The wheel carrier of the quad is a welded assembly round an upright steel plate, 10 mm thick. Its lower ball joint needs a seat that stands out from this plate.

Take the ball joint's stud axis as datum. The plate's inner face is 15 mm outboard of it, and the plate reaches from 41 mm ahead to 53 mm behind it. The stud points up. Its ground shank is 12 mm in diameter and 9.5 long, between a collar below and an M10 nut above. The ball's centre lies 29 mm below the seat's underside.

In hard cornering the ball brings 3 kN sideways, under braking 2 kN fore and aft. There must be no play in the stud. Mud, sand and salt water. 80 a year.

A 9.5 mm shank wants a 10 mm seat: the nut then pulls on the plate and not on the end of the shank. So the ear is 10 mm plate.

The sideways 3 kN acts 34 mm below its middle and bends it with about 100 N m. Through the hole some 40 mm of width is left, which gives about 150 MPa. S355 carries that with more than twofold margin and welds well.

The ear widens from 38 mm at the tip to 64 at the root, centred on the stud, so the weld is long where the load goes in. The tip's corners have a 15 mm radius. It is laser-cut with an 11 mm hole, which is drilled to 11.8 and reamed to 12 H7 after welding, since the heat would pull a finished hole out of round. The program shows the finished hole.

The part in build123d (millimetres):

```python
"""Lower ear.

x runs outboard, y aft and z up from the middle of its thickness. The stud's axis stands at x = 25, y = -7.
"""

import math
from build123d import *

SIDES = (-1, 1)  # signs for the lower and the upper ball
CUT = Mode.SUBTRACT
KINGPIN_LEAN = (-25, 7)
BALLS = [(n * KINGPIN_LEAN[0], n * KINGPIN_LEAN[1]) for n in SIDES]  # lower, upper
STUD_D = 12
WEB_X = 50
UPRIGHT_T = 10
SKETCH_PLANE = {"X": Plane.YZ, "Y": Plane.XZ, "Z": Plane.XY}  # sketches are drawn in (y, z), (x, z) and (x, y)


def sin(degrees):
    return math.sin(math.radians(degrees))


def tan(degrees):
    return math.tan(math.radians(degrees))


def filleted(points, radii, closed):
    """The lines and tangent arcs through points."""
    corners = []
    for k, (p, r) in enumerate(zip(points, radii)):
        if not r or not closed and k in (0, len(points) - 1):
            corners.append((p, None, p))
            continue
        back, on = (points[k - 1] - p).normalized(), (points[(k + 1) % len(points)] - p).normalized()
        half = back.get_angle(on) / 2
        corners.append((p + back * (r / tan(half)), p + (back + on).normalized() * (r / sin(half) - r), p + on * (r / tan(half))))
    edges = []
    for k, (start, middle, end) in enumerate(corners):
        following = corners[(k + 1) % len(corners)][0]
        if middle is not None:
            edges.append(Edge.make_three_point_arc(start, middle, end))
        if (closed or k < len(corners) - 1) and (following - end).length > 1e-5:
            edges.append(Edge.make_line(end, following))
    return Wire(edges)


def outline(corners):
    """A sketch from corners (u, v) or (u, v, radius)."""
    return Face(filleted([Vector(c[0], c[1]) for c in corners], [c[2] if len(c) > 2 else 0 for c in corners], True))


def disc(d, centre=(0, 0)):
    return Face(Wire.make_circle(d / 2, Plane((*centre, 0))))


def pad(sketch, axis, start, end, mode=Mode.ADD):
    """Extrudes a sketch, a list of sketches or a list of corners along an axis, from one coordinate to another."""
    faces = [sketch] if isinstance(sketch, Face) else sketch if isinstance(sketch[0], Face) else [outline(sketch)]
    way = Vector(*(float(axis == a) for a in "XYZ"))
    return extrude([Pos(way * start) * SKETCH_PLANE[axis].location * f for f in faces], amount=end - start, dir=way, mode=mode)


def bosses(d, axis, centres, start, end, mode=Mode.ADD):
    return pad([disc(d, c) for c in centres], axis, start, end, mode)


def holes(d, axis, centres, start, end):
    return bosses(d, axis, centres, start, end, CUT)


WEB_IN = WEB_X - UPRIGHT_T

with BuildPart() as ear:
    u, v = BALLS[0]
    pad([(WEB_IN, v - 32), (WEB_IN, v + 32), (u - 19, v + 19, 15), (u - 19, v - 19, 15)], "Z", -UPRIGHT_T / 2, UPRIGHT_T / 2)
    holes(STUD_D, "Z", [BALLS[0]], -UPRIGHT_T, UPRIGHT_T)

result = ear.part
```
